- Limits the travel of the lever in a balance's weighing cell, so that knocks and overload can't strain its thin hinges.
- Datum: chassis seat on the stop's axis, z up.
- Chassis: M4 thread from z −6 to 0 mm, with a 2 mm lock nut beneath.
- Lever: a plate from z 19 to 20.2 mm at null, with a 6 mm hole round the axis. It may move 0.3 mm up or down and 0.5 mm sideways.
- A 9 mm washer, 0.8 mm thick, and an M3 x 6 screw are added on top once the plate is in place.
- Height is set from below, about the lever's optical null, which a light barrier senses, through a 12 mm hole in the base. A seal closes that hole at z −12 mm.
- A magnet's steel pot stands 5 mm from the axis.
- Load: 12 N x 5 / 84 = 0.7 N.
- 4,000 a year, indoors.

With its washer, one piece has to stop the plate both ways and be set from below. I turn it from brass, which the magnet beside it doesn't pull and which cuts cleanly.

An 8 mm body ends in a shoulder at 18.7 mm, 0.3 mm under the plate. Above it a 5 mm neck is 1.81 mm long: the plate's 1.21 mm plus 0.3 mm on each side. The washer lands on the neck's end, so the total travel is fixed by turning and not by how hard the screw is tightened. In the 6 mm hole the neck leaves 0.5 mm of sway. The body clears the pot by 1 mm.

The M3 thread goes 6.5 mm deep; the screw uses 5.2 mm.

Below, an M4 stud of 12.4 mm passes chassis and lock nut and ends 1.8 mm above the seal. A slot in its end takes a screwdriver. Turning it shifts both limits together about the null. The body starts 2.2 mm above the chassis, so it can also be set lower.

The part in build123d (millimetres):

```python
"""Lever stop. Shoulder and washer bound the lever's travel, the neck its sway; the slotted stud sets them about the optical null.

Drawn upside down: z = 0 is the body's lower face, 2.2 mm above the chassis seat, and z points down to the stud's slot.
fork_z and stop_z are heights in the balance, where the chassis seat lies at 29 mm.
"""

from build123d import *

CUT = Mode.SUBTRACT
PITCH = {1.6: 0.35, 3: 0.5, 4: 0.7, 6: 1.0}
sheet_t = 1.21
fork_z = 48
stop_gap = 0.3
stop_d = 8
stop_neck = 5
stop_z, stop_stud_l, stop_thread = 31.2, 12.4, 6.5


def outline(corners):
    """A sketch through corners (u, v) or (u, v, radius)."""
    with BuildSketch() as sketch:
        Polygon(*[c[:2] for c in corners], align=None)
        for u, v, r in (c for c in corners if len(c) > 2):
            fillet(sketch.vertices().sort_by_distance((u, v, 0))[0], r)
    return sketch.sketch


def patch(u0, u1, v0, v1, r=0):
    return outline([(u, v, r) if r else (u, v) for u, v in ((u0, v0), (u1, v0), (u1, v1), (u0, v1))])


def centred(size, at=(0, 0), r=0):
    return patch(at[0] - size[0] / 2, at[0] + size[0] / 2, at[1] - size[1] / 2, at[1] + size[1] / 2, r)


def prism(sketch, start, end, taper=0, mode=Mode.ADD, plane=Plane.XY):
    """Extrudes a sketch from one level of a plane to another, narrowing by the taper."""
    solids = [Solid.extrude(face, (0, 0, abs(end - start))) for face in sketch.faces()]
    if taper:
        solids = [s.draft([f for f in s.faces() if abs(f.normal_at().Z) < 0.5], Plane.XY, taper) for s in solids]
    solids = [plane.offset(start) * (s if end > start else s.mirror(Plane.XY)) for s in solids]
    return solids[0] if mode == Mode.PRIVATE else add(solids, mode=mode)


def turned(corners, mode=Mode.ADD, at=(0, 0)):
    """Revolves a half section (r, z) about an upright axis."""
    add(Pos(*at) * revolve(Plane.XZ * outline(corners), Axis.Z, mode=Mode.PRIVATE), mode=mode)


def tapped(spots, d, start, end, plane=Plane.XY):
    """Blind threads; the drill goes three pitches further."""
    way, core = (1 if end > start else -1), (d - PITCH[d]) / 2
    floor = end + way * 3 * PITCH[d]
    section = outline([(0, start), (d / 2, start), (d / 2, end), (core, end), (core, floor), (0, floor + way * core * 0.6)])
    hole = revolve(Plane.XZ * section, Axis.Z, mode=Mode.PRIVATE)
    add([plane * (Pos(*spot) * hole) for spot in spots], mode=CUT)


driver_slot = (0.8, 1)
relief = {3: (2.3, 1.1), 4: (3, 1.1)}  # thread reliefs: diameter, width


def stud_section(d, length):
    """The half section of a thread with its relief and lead, from the shoulder at z = 0 downward."""
    (root, width), lead = relief[d], 0.7 * PITCH[d]
    return [(root / 2, 0), (root / 2, -width), (d / 2, -width), (d / 2, lead - length), (d / 2 - lead, -length), (0, -length)]


stop_h, stop_neck_h = fork_z - stop_gap - stop_z, sheet_t + 2 * stop_gap

end = -stop_h - stop_neck_h
with BuildPart() as stop:
    turned([(0, end), (stop_neck / 2, end), (stop_neck / 2, -stop_h), (stop_d / 2, -stop_h), (stop_d / 2, 0), *[(r, -z) for r, z in stud_section(4, stop_stud_l)]])
    tapped([(0, 0)], 3, end, end + stop_thread)
    prism(centred((stop_d, driver_slot[0])), stop_stud_l, stop_stud_l - driver_slot[1], mode=CUT)

result = stop.part
```
